- Carries a servo motor's rotor and drives the machine. Datum: mounting face, z into the motor.
- Hub: clamps on a plain Ø10, to z = −20, with an M3 centre screw; it must stop clear of a face at z = −2.5.
- Bearing 12 × 28 × 8 at z = 6 to 14, from the front; bearing 8 × 22 × 7 at 68 to 75, from the rear.
- Rotor core: bore Ø12, z = 15.6 to 59.6, from the rear; inner tab 1.96 wide, reaching to 5.4 from the axis, at z = 17.6 to 57.6 only.
- Behind the rear bearing: spacer, bore 8.1, to z = 79; resolver rotor, bore 6 with a flat 2.61 from the axis, in line with the core's tab, to 94.5; washer 0.5 and M5 nut 4.7 high. Cover at z = 101.
- Loads: 240 N radially at z = −10, 2.5 N m, 48 N thrust.
- A shaft seal for Ø12 may run ahead of the front bearing.
- 10,000 a year.

Everything mounts from one end or the other, so the diameters step down both ways from a Ø15 collar that stops front bearing and core. C45 bar is turned, the core's seat is knurled, and the other seats are ground. Bending at the front bearing is 240 × 20 / 170 = 28 MPa, so the mating parts set the sizes, not strength.

A shoulder at z = −3 stops the hub 0.5 mm clear. The seal track behind it is Ø11.95, so the bearing slides over it to its Ø12.005 seat. The core's seat is Ø12.04, for a press fit. A 2 mm keyway takes the tab and runs out at the Ø10.5 neck, so the core can enter from the rear.

The Ø8 seat ends 1 mm inside the spacer, so the nut clamps bearing and resolver, not the step. The resolver's flat lies 2.6 from the axis, in line with the keyway, and just misses the M5 thread.

CAD program (OpenSCAD, mm):

```openscad
// Shaft. The seat of the rotor core is knurled. Its keyway and the resolver's flat lie in line, at +y.

$fn = 96;
eps = 0.01;

flange_t = 5.5;
spigot_h = 2.5;
end_d = 10;
end_length = 20;
shoulder_at = -spigot_h - 0.5;  // a hub stops clear of the spigot
shoulder_edge = 0.2;
track_d = 11.95;  // seal track 12 h11
// DIN 332 DS M3, with cone and guard chamfer as one 60 degree cone
centre_thread = 3;
centre_depth = 9;
centre_drill = 2.5;
centre_drilled = 12;
centre_cone = 5.8;
housing_length = 57;
housing_at = flange_t;
rear_at = housing_at + housing_length;
edge = 0.3;
lead_in = 0.5;
front_bearing = [12, 28, 8];
front_bearing_at = 6;
rear_bearing = [8, 22, 7];
rear_bearing_at = 68;
bearing_fit = 0.005;
slip_fit = 0.01;
front_seat_d = front_bearing[0] + bearing_fit;
rear_seat_d = rear_bearing[0] + bearing_fit;
hub_end_at = front_bearing_at + front_bearing[2];
web_h = 14;
web_t = 2;
resolver_length = 16;
resolver_bore = 6;
resolver_at = rear_at + web_h + web_t;
resolver_seat_d = resolver_bore - slip_fit;
resolver_flat = 2.6;
stack_at = 17.6;
stack = 40;
core_bore = 12;
core_fit = 0.04;
keyway_w = 2;
keyway_floor = 5.3;
plate_t = 2;
collar_d = 15;
neck_d = 10.5;
nut_thread = 5;
tail_at = 100;
relief_d = 3.8;
relief_w = 1.5;
// DIN 332 A 1
tail_centre_d = 2.1;
tail_pilot_d = 1;
tail_pilot_depth = 2.3;

// How far a face with that draft leans over that height.
function lean(height, angle) = height * tan(angle);

// A round shape from its half section (radius, z).
module section(points) {
    rotate_extrude() polygon(points);
}

// A drilled hole from z = 0 upward, with its 140 degree point.
module blind_hole(d, depth) {
    section([[0, -eps], [d / 2, -eps], [d / 2, depth - lean(d / 2, 20)], [0, depth]]);
}

module tapped_hole(d, thread, drill, drilled) {
    blind_hole(drill, drilled);
    translate([0, 0, -eps]) cylinder(d = d, h = thread + eps);
}

// A 60 degree centre, d wide at z = 0.
module centre(d) {
    translate([0, 0, -eps])
        cylinder(r1 = d / 2 + eps / tan(60), r2 = 0, h = lean(d / 2, 60) + eps);
}

core_from = stack_at - plate_t;
core_to = stack_at + stack + plate_t;
resolver_end_at = resolver_at + resolver_length;
track_end_at = front_bearing_at - 1;
shaft_front = [
    [end_d / 2 - edge, -end_length],
    [end_d / 2, edge - end_length],
    [end_d / 2, shoulder_at],
    [track_d / 2 - shoulder_edge, shoulder_at],
    [track_d / 2, shoulder_at + shoulder_edge],
    [track_d / 2, track_end_at],
    [front_seat_d / 2, track_end_at],
    [front_seat_d / 2, hub_end_at],
    [collar_d / 2 - edge, hub_end_at],
    [collar_d / 2, hub_end_at + edge]
];
resolver_seat_at = resolver_at - lead_in;
thread_at = resolver_end_at + edge;
flat_at = resolver_at;
keyway_at = stack_at - edge;
relief_at = thread_at - relief_w;
shaft_tail = [
    [resolver_seat_d / 2, resolver_seat_at],
    [resolver_seat_d / 2, relief_at - lead_in],
    [nut_thread / 2, relief_at],
    [relief_d / 2, relief_at],
    [relief_d / 2, thread_at],
    [nut_thread / 2, thread_at],
    [nut_thread / 2, tail_at - lead_in],
    [nut_thread / 2 - lead_in, tail_at]
];
shaft_middle = [
    [collar_d / 2, core_from - edge],
    [collar_d / 2 - edge, core_from],
    [(core_bore + core_fit) / 2, core_from],
    [(core_bore + core_fit) / 2, core_to],
    [neck_d / 2, core_to + 2],
    [neck_d / 2, rear_bearing_at - shoulder_edge],
    [neck_d / 2 - shoulder_edge, rear_bearing_at],
    [rear_seat_d / 2, rear_bearing_at],
    [rear_seat_d / 2, resolver_seat_at - edge],
    [rear_seat_d / 2 - edge, resolver_seat_at]
];

module keyway() {
    hull()
        for (z = [keyway_at, rear_bearing_at])
            translate([0, keyway_floor, z]) rotate([-90, 0, 0]) cylinder(d = keyway_w, h = 1);
}

module shaft() {
    difference() {
        section(concat([[0, -end_length]], shaft_front, shaft_middle, shaft_tail, [[0, tail_at]]));
        keyway();
        translate([-resolver_bore / 2, resolver_flat, flat_at])
            cube([resolver_bore, 1, tail_at - flat_at]);
        translate([0, 0, -end_length]) {
            tapped_hole(centre_thread, centre_depth, centre_drill, centre_drilled);
            centre(centre_cone);
        }
        translate([0, 0, tail_at]) rotate([180, 0, 0]) {
            blind_hole(tail_pilot_d, tail_pilot_depth);
            centre(tail_centre_d);
        }
    }
}

shaft();
```
